Each end of a snow blower's auger tube needs a hub that takes a removable stub shaft.

Take the tube's end face as zero, outward positive. The tube is 70 mm outside with a 3 mm wall. The stub is 30 mm in diameter and reaches from 27 mm inside to a bearing shoulder at +27. A bearing housing with a 52 mm mouth begins at +20.3. Stub and hub are coupled only by an M6 shear bolt across the axis. It has two grooves, 10 and 40 mm below its head, which must lie exactly where the bolt passes from hub to stub. Both ends of the bolt must be reachable.

The bolt gives way at 190 N m, and the hub must survive that every time. The auger is nearly a metre long and turns at 860 rpm, so both stubs must line up. Wet snow and salt. 60 a year.

Alignment decides how this is made. Hubs bored before welding would be pulled out of line, so they are turned from mild steel with a rough bore. The finished auger then has both bored to 30 mm in line and cross drilled.

A plug 63.4 mm across goes 27 mm into the tube, with a 1 mm chamfer to lead it in. A 3 mm collar, 68 mm across, stops at the tube's end and leaves a corner for the weld. With the outer part the stub is held over 47 mm.

Outside the collar the hub is 50 mm across. The shear bolt's head then sits 10 mm above the stub, which puts both grooves at the stub's surface. The hole is 6.1 mm, at +12, roughly midway between collar and end. The hub ends at +20, just short of the housing.

When the bolt breaks, each side presses with 190 N m / 30 mm = 6.3 kN on a 10 mm wall: about 105 MPa, which mild steel bears.

In salt water the stub would rust fast in a dry bore: it could not be drawn out, and would go on driving the auger after the bolt has broken. So the hub's wall takes an M6 grease nipple, at +12 and a quarter turn from the bolt's hole. Its thread is 7 mm deep, and a 2.5 mm hole leads through the last 3 mm to the bore. The middle piece of a broken bolt turns past here with the stub, and its end, about 5 mm thick, could catch in a thread that went right through. Both are drilled along with the bolt's hole, and the bore is then deburred. It is greased at assembly and then every season, until grease shows at the hub's end.

The model, in build123d:

```python
"""Auger hub. The two hubs are bored in line once the auger is welded."""

from build123d import *

X, Y = Vector(1, 0, 0), Vector(0, 1, 0)
SLIP = 0.3  # gap all round between the hub's plug and the tube's bore
AUGER_TUBE_D = 70
AUGER_TUBE_WALL = 3
AUGER_Y = 467
STUB_D = 30
SHEAR_Y = 479
SHEAR_HOLE = 6.1
NIPPLE_D = 6  # M6 thread for a grease nipple
NIPPLE_DEPTH = 7
NIPPLE_PORT = 2.5  # too narrow for the end of a broken shear bolt
AUGER_HUB_D = 50
AUGER_HUB_Y = (440, 487)


def seat(at, way, along=None):
    """A place whose z points that way."""
    return Location(Plane(origin=at, x_dir=along, z_dir=way))


def outline(points):
    """In a sketch: the face inside these corners."""
    points = [Vector(p) for p in points]
    area = sum(a.X * b.Y - a.Y * b.X for a, b in zip(points, points[1:] + points[:1]))
    Polygon(*[(p.X, p.Y) for p in (points if area > 0 else points[::-1])], align=None)


def turned(*corners):
    """In a part: a body of revolution about z. A corner of its half section is (r, z), or (r, z, chamfer)."""
    points, section = [Vector(c[0], c[1]) for c in corners], []
    for k, (corner, p) in enumerate(zip(corners, points)):
        section += [p + (q - p).normalized() * corner[2] for q in (points[k - 1], points[(k + 1) % len(points)])] if len(corner) > 2 else [p]
    with BuildSketch(Plane.XZ) as half:
        outline(section)
    revolve(half.sketch, Axis.Z)


def shear_hole(z):
    with Locations(seat((0, 0, z), X)):
        Cylinder(SHEAR_HOLE / 2, 2 * AUGER_HUB_D, mode=Mode.SUBTRACT)


def nipple_hole(z):
    """A quarter turn from the shear bolt: a thread from outside, and a narrow hole from there to the bore."""
    for d, start in ((NIPPLE_D, AUGER_HUB_D / 2 - NIPPLE_DEPTH), (NIPPLE_PORT, 0)):
        with Locations(seat((0, start, z), Y)):
            Cylinder(d / 2, AUGER_HUB_D, align=(Align.CENTER, Align.CENTER, Align.MIN), mode=Mode.SUBTRACT)


plug, (start, end) = AUGER_TUBE_D / 2 - AUGER_TUBE_WALL - SLIP, [y - AUGER_Y for y in AUGER_HUB_Y]
with BuildPart() as hub:
    turned((STUB_D / 2, start, 2), (plug, start, 1), (plug, 0), (AUGER_TUBE_D / 2 - 1, 0), (AUGER_TUBE_D / 2 - 1, 3), (AUGER_HUB_D / 2, 3), (AUGER_HUB_D / 2, end, 1), (STUB_D / 2, end, 2))
    shear_hole(SHEAR_Y - AUGER_Y)
    nipple_hole(SHEAR_Y - AUGER_Y)

result = hub.part
```
